Needed: the slide that carries a potato press's pusher along two rods. 30,000 a year; wet, salty surroundings.

Datum: the flat face against which the pusher lies, on the press's axis.
- Rods: 9 mm, 58.5 mm each side. They run in four flanged plastic bushes, 12 mm seat, 6 mm long, flange 16.5 × 1 mm.
- Stops around the rods: 7 mm ahead of the datum when closed, 28 mm behind it when open. The flanges meet them.
- Drive: a pin 33 mm behind the datum, on the axis. It is an 8 mm tube between two links that are 10.5 mm apart.
- Pusher: two hooks, 2 × 6 mm, 37.5 mm each side, gripping 4.8 mm behind the datum; two 3 mm pegs at (19, 9.5) and (−19, −9.5).
- Below runs a trough, 80.4 mm wide inside; its flanges reach 48 mm each side, 13 mm below the axis.
- Loads at the pin: 1,540 N forward against the closed stops, 1,130 N back against the open ones, up to 190 N up or down.

At the closed stop the carriage is a beam, pushed in the middle and held at its two ends: 770 N × 58.5 mm = 45 N·m at the centre. Its shape follows that moment. Two ribs stand 21 mm deep in the middle and fall to 13.5 mm at the sleeves, on a web of 4.5 mm. Die-cast A380 gives ribs, sleeves and lug in one piece.

The plate, 78 × 46 mm, runs inside the trough. Outside it, arms only 17 mm high pass over the trough's flanges with 4.5 mm to spare.

The sleeves are 33 mm long, so with the bushes' flanges they reach exactly 7 mm ahead of the datum and 28 mm behind it, where the stops are. That length also keeps the carriage from cocking under the links' upward and downward pull. They are reamed to 12 mm for the bushes.

The lug is 10 mm wide at the pin, less than the links' spacing, so it turns freely. A pocket from the front and a slot from behind hollow it. The web has openings for the pusher's hooks and pegs.

The model, in FreeCAD:

```python
"""Carriage."""

import math

import FreeCAD as App
import Part
from FreeCAD import Vector

ROD_CIRCLE = 58.5
DRAFT, CORE_DRAFT, LONG_DRAFT, LEAST_DRAFT, ROOT_R = 1.5, 3, 1, 0.6, 0.6
PITCH = 9.5
PEG_D = 3
CATCH_X = 37.5
CATCH_W = 6
CATCH_PLAY = 0.3
SIDE_PLAY = 0.15
PEGS = [(2 * PITCH, PITCH), (-2 * PITCH, -PITCH)]
PLATE_W, PLATE_H, PLATE_T, PLATE_R = 78, 46, 9, 2
SLEEVE_D = 18.2
SLEEVE_FRONT = 6
SLEEVE_BACK = 27
WEB_T, RIB_T, RIB_H, RIB_FLAT, RIB_SLOPE_FROM, ARM_FROM, ARM_W, ARM_H, CROSS_RIB_H = 4.5, 4, 21, 14, 19, 34, 17, 13.5, 16
EYE_T, EYE_D, WRIST_BACK, FIN_CORE_W, FIN_CORE_H, FIN_CORE_L, CATCH_HOLE = 10, 15, 33, 4.6, 9.5, 18, 4
BUSH_D = 12
PIN_HOLE = 8.2

ORIGIN, X, Y, Z = Vector(0, 0, 0), Vector(1, 0, 0), Vector(0, 1, 0), Vector(0, 0, 1)


def pair(x, y=0):
    return [(-x, y), (x, y)]


def mirrored(quarter):
    """The whole outline from the corners of its first quadrant."""
    half = quarter + [(-x, y, r) for x, y, r in reversed(quarter)]
    return half + [(-x, -y, r) for x, y, r in half]


def rectangle(width, height, radius=0):
    return mirrored([(width / 2 - radius, height / 2 - radius, radius)])


def side_normals(outline):
    """The outward normal of the side that follows each corner."""
    normals = []
    for (x0, y0, r0), (x1, y1, r1) in zip(outline, outline[1:] + outline[:1]):
        ratio = (r0 - r1) / math.hypot(x1 - x0, y1 - y0)
        heading = math.atan2(y1 - y0, x1 - x0) - math.acos(round(ratio, 9))
        normals.append(Vector(math.cos(heading), math.sin(heading), 0))
    return normals


def corner_ends(corner, before, after, z, inset):
    """The points at height z where a corner starts and ends."""
    x, y, r = corner
    centre = Vector(x, y, z)
    if r:
        return centre + before * (r - inset), centre + after * (r - inset)
    point = centre - (before + after) * (inset / (1 + before.dot(after)))
    return point, point


def edges_at(shape, z):
    return [e for e in shape.Edges if all(abs(v.Z - z) < 1e-4 for v in e.Vertexes)]


def drafted(outline, z0, z1, angle=DRAFT, radius=0, lead=0):
    """The outline drawn along Z from z0 to z1, narrowing by its draft, its far end rounded by radius.

    An outline runs counterclockwise through its corners (x, y, r): the centre and radius
    of each corner's arc, with r negative where the corner is hollow and 0 where it is sharp.
    The body starts by lead ahead of z0, on the same draft.
    """
    if z1 < z0:
        flipped = [(x, -y, r) for x, y, r in reversed(outline)]
        return drafted(flipped, -z0, -z1, angle, radius, lead).rotated(ORIGIN, X, 180)

    slant = math.tan(math.radians(angle))
    normals = side_normals(outline)
    corners = list(zip(outline, normals[-1:] + normals, normals))
    near = [corner_ends(*corner, z0 - lead, -lead * slant) for corner in corners]
    far = [corner_ends(*corner, z1, (z1 - z0) * slant) for corner in corners]

    faces, near_rim, far_rim = [], [], []
    for i, ((x, y, r), before, after) in enumerate(corners):
        if r:
            centre = Vector(x, y, 0)
            turn = math.degrees(math.atan2(before.cross(after).z, before.dot(after)))
            faces.append(Part.makeLine(near[i][0], far[i][0]).revolve(centre, Z, turn))
            near_rim.append(Part.Vertex(near[i][0]).revolve(centre, Z, turn))
            far_rim.append(Part.Vertex(far[i][0]).revolve(centre, Z, turn))
        following = (i + 1) % len(corners)
        a, b = near[i][1], near[following][0]
        c, d = far[following][0], far[i][1]
        # arcs that touch have no straight side between them
        if (b - a).Length > 1e-6:
            faces.append(Part.Face(Part.makePolygon([a, b, c, d, a])))
            near_rim.append(Part.makeLine(a, b))
            far_rim.append(Part.makeLine(d, c))
    faces += [Part.Face(Part.Wire(near_rim)), Part.Face(Part.Wire(far_rim))]

    body = Part.makeSolid(Part.makeShell(faces))
    if radius:
        body = Part.makeSolid(body.makeFillet(radius, edges_at(body, z1)))
    return body


def drafted_rounds(points, radius, z0, z1, angle=DRAFT):
    """A round at each point, drawn along Z from z0 to z1 and narrowing by its draft."""
    length = abs(z1 - z0)
    end_radius = radius - length * math.tan(math.radians(angle))
    return [Part.makeCone(radius, end_radius, length, Vector(x, y, z0), Vector(0, 0, z1 - z0)) for x, y in points]


def fin_core():
    """A pocket from the front that hollows the carriage's fin."""
    return drafted(rectangle(FIN_CORE_W, FIN_CORE_H, 1.5), 0, FIN_CORE_L, DRAFT, ROOT_R)


def corner_pockets(arm_x, arm_y, slope_angle):
    """The four pockets between the ribs and the corners of the plate."""
    r, bend_r = 1.5, 3 * RIB_T
    right = PLATE_W / 2 - RIB_T - r
    top = PLATE_H / 2 - RIB_T - r
    left = arm_x + (math.cos(slope_angle) * (arm_y - top) - (bend_r - r)) / math.sin(slope_angle)
    bottom = arm_y - math.sqrt((bend_r - r) ** 2 - (arm_x - right) ** 2)
    outline = [(arm_x, arm_y, bend_r), (right, bottom, r), (right, top, r), (left, top, r)]
    opposite = [(-x, y, r) for x, y, r in reversed(outline)]
    pockets = [drafted(o, PLATE_T, WEB_T, CORE_DRAFT, ROOT_R, lead=1) for o in (outline, opposite)]
    return pockets + [p.rotated(ORIGIN, Z, 180) for p in pockets]


def carriage_casting():
    """The pusher lies against z = 0, and two deep ribs run from sleeve to sleeve."""
    bend_r = 3 * RIB_T
    slope_angle = math.atan2(PLATE_H / 2 - ARM_W / 2, ARM_FROM - RIB_FLAT)
    bend = bend_r * math.tan(slope_angle / 2)
    arm_x, arm_y = ARM_FROM + bend, ARM_W / 2 + bend_r
    flat_x, flat_y = RIB_FLAT - bend, PLATE_H / 2 - bend_r

    plate = rectangle(PLATE_W, PLATE_H, PLATE_R)
    ribs = mirrored([(ROD_CIRCLE, ARM_W / 2, 0), (arm_x, arm_y, -bend_r), (flat_x, flat_y, bend_r)])
    pocket_end = (2 * ROD_CIRCLE - SLEEVE_D - 1) / 2
    pocket = mirrored(
        [
            (pocket_end - PLATE_R, ARM_W / 2 - RIB_T - PLATE_R, PLATE_R),
            (arm_x, arm_y, -bend_r - RIB_T),
            (flat_x, flat_y, bend_r - RIB_T),
        ]
    )
    catch = drafted(rectangle(CATCH_HOLE, CATCH_W + 2 * CATCH_PLAY, 0.3), 0, WEB_T, -DRAFT)
    windows = [catch.translated(Vector(x, y, 0)) for x, y in pair(CATCH_X + SIDE_PLAY - CATCH_HOLE / 2)]
    windows += drafted_rounds(PEGS, PEG_D / 2 + SIDE_PLAY, 0, WEB_T, -DRAFT)
    cross_rib = rectangle(RIB_T + 1, PLATE_H - RIB_T)
    post = rectangle(EYE_T + 0.6, EYE_D + 0.6)
    slot = rectangle(FIN_CORE_W, PLATE_H)

    fin_top = WRIST_BACK + EYE_D / 2
    fin = drafted(post, WEB_T, fin_top, LEAST_DRAFT)
    along_x = [e for e in edges_at(fin, fin_top) if abs(e.Vertexes[0].Y - e.Vertexes[1].Y) < 1e-4]
    fin = fin.makeFillet(EYE_D / 2 - 0.5, along_x)
    fin = fin.cut(drafted(slot, fin_top, FIN_CORE_L + WEB_T, DRAFT, ROOT_R, lead=1))
    fin = fin.fuse(drafted(cross_rib, WEB_T, CROSS_RIB_H, CORE_DRAFT, ROOT_R))

    profile = [(RIB_SLOPE_FROM, RIB_H), (ARM_FROM - 1, ARM_H), (ROD_CIRCLE, ARM_H), (ROD_CIRCLE, RIB_H)]
    points = [Vector(x, -PLATE_H, z) for x, z in profile]
    slope = Part.Face(Part.makePolygon(points + points[:1])).extrude(Vector(0, 2 * PLATE_H, 0))

    body = drafted(plate, 0, PLATE_T).fuse(drafted(ribs, 0, RIB_H))
    body = body.cut(slope).cut(slope.mirror(ORIGIN, X))
    body = body.cut(drafted(pocket, RIB_H, WEB_T, DRAFT, ROOT_R, lead=1))
    for corner in corner_pockets(arm_x, arm_y, slope_angle):
        body = body.cut(corner)
    sleeves = drafted_rounds(pair(ROD_CIRCLE), SLEEVE_D / 2, 0, SLEEVE_BACK, LONG_DRAFT)
    sleeves += drafted_rounds(pair(ROD_CIRCLE), SLEEVE_D / 2, 0, -SLEEVE_FRONT)
    for sleeve in sleeves:
        body = body.fuse(sleeve)
    body = body.fuse(fin)
    for window in windows:
        body = body.cut(window)
    return body.cut(fin_core())


result = carriage_casting()

# reamed for the bushes
for x, y in pair(ROD_CIRCLE):
    result = result.cut(Part.makeCylinder(BUSH_D / 2, 4 * SLEEVE_BACK, Vector(x, y, -2 * SLEEVE_BACK)))
pin = Part.makeCylinder(PIN_HOLE / 2, 2 * EYE_T, Vector(-EYE_T, 0, WRIST_BACK), X)

result = result.cut(pin).removeSplitter()
Part.show(result)
```
